The outer end of each wing needs closing, with a face to which the winglet can be bonded. Its root is a closed plastic wall of the same section.

Measure x forward from the aileron's hinge line, and heights from the chord. The nose is at x 307, the trailing edge at x -85. Inner faces of the skins, above and below: x 268, 29 and 14; x 190, 38 and 19; x 112, 34 and 17; x 0, 17 and 9. A 30 mm carbon tube runs through at x 199, 8 mm up, and on into the winglet. A 6 mm hinge rod is pushed through at x 0, 4 mm up, 2.7° off square, and must not rub.

A 3 g gust puts about 90 N on the winglet, some 100 mm out from the joint. Inside the winglet the tube is held only by the 1.65 mm root wall, so it can take shear but no bending. Make it for 60 aircraft, two each, used outdoors.

The winglet's bending comes through the glued face into the rib, whose edges pass it to the skins: 90 N x 100 mm = 9 N·m. Over the rib's mean depth of 40 mm that is 225 N along each edge, or 0.6 N per mm of its 380 mm. This puts 0.15 N/mm² on a 4 mm edge, and 0.3 N/mm² on the face if only its outer 2 mm work; epoxy on roughened faces holds several times that. So the rib has to offer sound glue area, and hold the skins to shape. Birch plywood of 4 mm does that: its edge gives both skins a bonding strip, and its face bonds to the winglet's root wall. It is laser-cut, and varnished where no glue goes.

I leave the face whole apart from two holes, because every opening would take area from the winglet's joint. The tube's hole is 30.25 mm, which leaves a thin glue line. The rod's hole is 8 mm, so a 6 mm rod has 1 mm all round; the slant uses only 0.2 mm of that across the thickness.

The outline follows the skins 0.15 mm inside them. It stops 14 mm short of the trailing edge, where the two skins run close together and a plywood point would only break.

The part in OpenSCAD (millimetres):

```openscad
// Tip rib.

$fn = 96;

BOND = 0.15;  // glue line
GLUED_BORE = 0.25;  // added to a tube's diameter for the hole it is bonded in
PLY = 4;
WING_WALL = 0.7;
EDGE_R = 3;  // round of the trailing edge
ROOT_Y = 420;
TIP_Y = 2000;
WING_LEAD = [296, 170];  // x at ROOT_Y and TIP_Y
WING_TRAIL = [-296, -222];
WING_UP = 0.095;  // heights over and under the chord, as parts of it
WING_LOW = 0.045;
TIP_SPAR_X = 62;
SPAR_Z = 8;
TIP_SPAR_D = 30;
AILERON_Y = [945, 1965];
FLAP_CHORD = 85;
BUSH_D = 8;
EYE_WIDTH = 4;
LINK_PLAY = 0.15;
ARM_THICK = 3;
SERVO_LUG_Z = 11;
SPLINE_STEPS = 16;  // facets between two points of a spline

function steps(a, b, count) = [for (k = [0:count]) a + (b - a) * k / count];
function unit(v) = v / norm(v);
function between(ends, t) = ends[0] + (ends[1] - ends[0]) * t;

// Leading and trailing x of the left wing.
function wing_lead(y) = between(WING_LEAD, (y - ROOT_Y) / (TIP_Y - ROOT_Y));
function wing_trail(y) = between(WING_TRAIL, (y - ROOT_Y) / (TIP_Y - ROOT_Y));
function wing_height(side) = side > 0 ? WING_UP : WING_LOW;

function naca(t) = 2.969 * sqrt(t) - 1.26 * t - 3.516 * pow(t, 2) + 2.843 * pow(t, 3) - 1.015 * pow(t, 4);

// Length of half an aerofoil from the nose to the straight tail wedge's end.
function foil_chord(lead, trail, height) = lead - trail - EDGE_R * (1 - sin(atan(1.85 * height)));

// Half an aerofoil as [x, z]: u 0 to 1 from the nose to the straight tail wedge's end.
function foil(lead, trail, height, u) =
    u < 0 ? [lead, 3.04 * height * (lead - trail) * u] :  // straight on past the chord plane
    let (
        wedge = atan(1.85 * height),
        chord = foil_chord(lead, trail, height),
        t = u * u,
        full = t < 0.714 ? naca(1.05 * t) : naca(0.7497) * (1 - t) / 0.286
    )
    [lead - chord * t,
     height * chord * full + EDGE_R * cos(wedge) * (1 - pow(1 - min(t / 0.714, 1), 2))];

// The upper (1) or lower (-1) face of the wing, whose chord plane is z = 0 and whose span is y.
function panel(side, y, u) =
    let (p = foil(wing_lead(y), wing_trail(y), wing_height(side), u))
    [p[0], y, side * p[1]];

// The point of the same section that lies one wall under the skin.
function inset(side, y, u, wall) =
    let (
        tangent = unit(panel(side, y, u + 1e-4) - panel(side, y, u - 1e-4)),
        along = unit(panel(side, y + 0.2, u) - panel(side, y - 0.2, u)),
        step = -side * wall * unit(cross(along, tangent))
    )
    panel(side, y, u) + step - along * (step[1] / along[1]);

// A cubic spline through evenly timed points; its end slopes are those of the cubic through the four points there.
function end_slope(a, b, c, d) = (-11 * a + 18 * b - 9 * c + 2 * d) / 6;

function slopes(p, last, a, c = 0, i = 0) =
    let (
        k = 1 / (4 - c),
        rest = i == len(p) - 2 ? [last] : slopes(p, last, (3 * (p[i + 2] - p[i]) - a) * k, k, i + 1)
    )
    [a - c * rest[0], each rest];

function spline(p) =
    let (
        n = len(p) - 1,
        m = slopes(p, -end_slope(p[n], p[n - 1], p[n - 2], p[n - 3]), end_slope(p[0], p[1], p[2], p[3]))
    )
    [
        for (i = [0:n - 1], k = [0:SPLINE_STEPS - 1])
            let (t = k / SPLINE_STEPS, r = 1 - t)
            p[i] * (1 + 2 * t) * r * r + p[i + 1] * t * t * (3 - 2 * t)
                + m[i] * t * r * r - m[i + 1] * t * t * r,
        p[n]
    ];

ARM_FACE = EYE_WIDTH / 2 + LINK_PLAY;  // from the middle of the pushrod
SERVO_FACE = ARM_FACE + 2 * ARM_THICK;
LUG_FACE = SERVO_FACE + SERVO_LUG_Z;

// The aileron's hinge runs parallel to the trailing edge.
along_y = unit([wing_trail(1000) - wing_trail(0), 1000])[1];
servo_y = between(AILERON_Y, 0.5);
horn_y = servo_y + (LUG_FACE + PLY / 2) * along_y;

function hinge_x(y) = wing_trail(y) + FLAP_CHORD / along_y;

// Height of a face over the hinge.
function skin(y, side) =
    let (
        lead = wing_lead(y),
        chord = foil_chord(lead, wing_trail(y), wing_height(side))
    )
    panel(side, y, sqrt((lead - hinge_x(y)) / chord))[2];

hinge_height = (skin(horn_y, 1) + skin(horn_y, -1)) / 2;

// The rib's plane: x forward from the hinge, y up from the chord.
thick = PLY;
y = TIP_Y - thick / 2;
wall = WING_WALL + BOND;  // how far the rib's edge lies under the skin

function on_rib(x) = x - hinge_x(y);

nose = [on_rib(min([for (side = [1, -1]) inset(side, y + thick / 2, 0, wall)[0]])), 0];

// From the nose to the tail.
function curve(side) = spline([
    for (u = steps(0, 0.985, 18))
        let (p = inset(side, y + thick / 2, u, wall))
        u == 0 ? nose : [on_rib(p[0]), p[2]]
]);

module outline() {
    upper = curve(1);
    lower = curve(-1);
    polygon([
        for (i = [len(upper) - 1:-1:0]) upper[i],
        for (i = [1:len(lower) - 1]) lower[i]
    ]);
}

linear_extrude(thick, center = true)
    difference() {
        outline();
        translate([on_rib(TIP_SPAR_X), SPAR_Z])
            circle(d = TIP_SPAR_D + GLUED_BORE);
        // the way for the hinge rod
        translate([0, hinge_height])
            circle(d = BUSH_D);
    }
```
